A robot's column must turn 185° each way and then stop dead, so a finger on it pushes a loose lever in the base, which gives way until a wall backs it up. The lever turns on an upright Ø19.95 pin 400 mm behind the column's axis; the finger reaches 313 mm from that axis, is 44 mm wide, and passes from 6 to 23 mm above the pad that the lever's hub lies on, while a cover lies 48 mm above it. The pocket has a 26 mm radius round the pin, and its walls stop the lever about 37° either side of the centre line and end 99 mm from the pin. A full-torque hit presses the finger on the lever with about 55 kN; 800 robots are built each year.

The lever must still catch the finger when it is swung right over. The finger's end passes 87 mm from the pin. With 130 mm between the pin and the centre of the tip, that centre at 37° lies 130 × cos 37° = 104 mm toward the column and 130 × sin 37° = 78 mm to the side. That is √(296² + 78²) = 306 mm from the column's axis, about 7 mm inside the finger's 313 mm reach, so the finger can't get past the tip: the corner of its end stops against the lever's flank, about 107 mm from the pin.

The hub has a 20 mm radius and the tip 10, joined by straight flanks. Swung over, the lever rests on the wall's end, about 8 mm nearer the pin than the finger. So 55 kN × 8 mm = 440 N m bend its 25 × 25 mm section there: 169 MPa.

At 25 mm thick it covers the finger's whole height. I mill it from flat bar and ream the hole to Ø20. The finger's edge presses with 55,000 / 17 = 3.2 kN per millimetre, which will mark the flank, so I use 42CrMo4: it dents but doesn't crack.

The model, in CadQuery:

```python
"""Stop lever. The origin is on the pin's axis, at the lever's underside; X runs to the tip."""

import math
import cadquery as cq


def polar(r, angle):
    return r * math.cos(math.radians(angle)), r * math.sin(math.radians(angle))


STOP_PIN_D = 20
STOP_LEVER = (130, 20, 10, 25)  # length, hub and tip radius, thickness

length, hub, tip, thick = STOP_LEVER
angle = math.degrees(math.acos((hub - tip) / length))  # where the straight flanks touch the hub and the tip
x, y = polar(tip, angle)

result = (
    cq.Workplane("XY")
    .moveTo(*polar(hub, angle))
    .threePointArc((-hub, 0), polar(hub, -angle))
    .lineTo(length + x, -y)
    .threePointArc((length + tip, 0), (length + x, y))
    .close()
    .extrude(thick)
    .faces(">Z")
    .workplane(origin=(0, 0, thick))
    .hole(STOP_PIN_D)
)
```
